- Covers the 110 V wiring on the end of a heated metal block, so that nobody touches live or hot terminals. 100 a year.
- The end face is 170 mm wide and 52 mm high, set to 120 °C at most; a cut-out opens at 140 °C.
- Datum: middle of the face's lower edge. M4 threads, 12 mm deep, lie at ±58 mm, 24 mm up.
- Terminals and leads stand out up to 36 mm from the face.
- All cables come down from a fixed conduit, which travels with the block and whose axis is 12 mm in front of the face, at the middle. Its end is 48.5 mm above the lower edge. It is 20 mm across and 17 mm inside, and its three cables, 3 to 5 mm thick, lie within 13 mm.
- The cover must come off with the cables still connected.
- The whole block travels 184 mm sideways; outward there is room for 50 mm at the outer end of its travel, and for over 200 mm at the inner end. At the outer end the cover runs under a fixed plate, 49 mm above the lower edge.

It needs a material that insulates and bears 140 °C. Phenolic laminate does both, and at 100 a year it is milled from the solid, as no mould would pay.

The box is 170 mm wide, 48 mm high and 40 mm deep. That leaves 0.5 mm under the conduit. With 3 mm walls it is 37 mm deep inside, just over the wiring's 36 mm.

Two long M4 screws hold it from outside. Under each stands a solid post, 10 mm across, that reaches the hot face. The screw then clamps a column and can't bow the 3 mm front.

The cables decide the upper wall. A slot 16 mm wide starts at the open edge and ends round, centred under the conduit 12 mm from the face. The cover therefore slides straight off past the connected cables. To clear the 36 mm of wiring, its front must come out to 76 mm from the face, so the block is first run to the inner end of its travel.

The hollow is milled first, while the outside is still square to clamp, and the slot last, because it weakens the wall.

CAD program (CadQuery, mm):

```python
"""Heater cover. A lid over the block's wiring; the slot under the conduit lets it come off past the cables.

The origin lies on the hot face, 24 mm above the middle of its lower edge; z points outward and y up.
"""

import cadquery as cq

BLOCK = (170, 170, 52)
COVER_WALL, COVER_DEEP, HEAD_COVER_Y, HEAD_COVER_H, COVER_SLOT = 3, 40, 58, 48, 16  # terminal covers
HEAD_CABLE_X = 97
CLEAR = {3: 3.4, 4: 4.5, 5: 5.5, 6: 6.6, 8: 9}


def plate(w, h, t, r):
    """A slab with round corners, from z = 0 up."""
    return cq.Workplane("XY").box(w, h, t, centered=(True, True, False)).edges("|Z").fillet(r)


def heater_box():
    """Open on z = 0, with a post under each screw."""
    screws = [(-HEAD_COVER_Y, 0), (HEAD_COVER_Y, 0)]
    posts = cq.Workplane("XY").pushPoints(screws).circle(5).extrude(COVER_DEEP - COVER_WALL)
    cavity = plate(
        BLOCK[1] - 2 * COVER_WALL, HEAD_COVER_H - 2 * COVER_WALL, COVER_DEEP - COVER_WALL, 5
    ).cut(posts)
    return (
        plate(BLOCK[1], HEAD_COVER_H, COVER_DEEP, 4)
        .cut(cavity)
        .faces(">Z")
        .workplane(origin=(0, 0, COVER_DEEP))
        .pushPoints(screws)
        .hole(CLEAR[4])
    )


slot = (
    cq.Workplane("XZ")
    .workplane(offset=-HEAD_COVER_H / 2)
    .slot2D(2 * (HEAD_CABLE_X - BLOCK[0] / 2) + COVER_SLOT, COVER_SLOT, 90)
    .extrude(COVER_WALL)
)

result = heater_box().cut(slot)
```
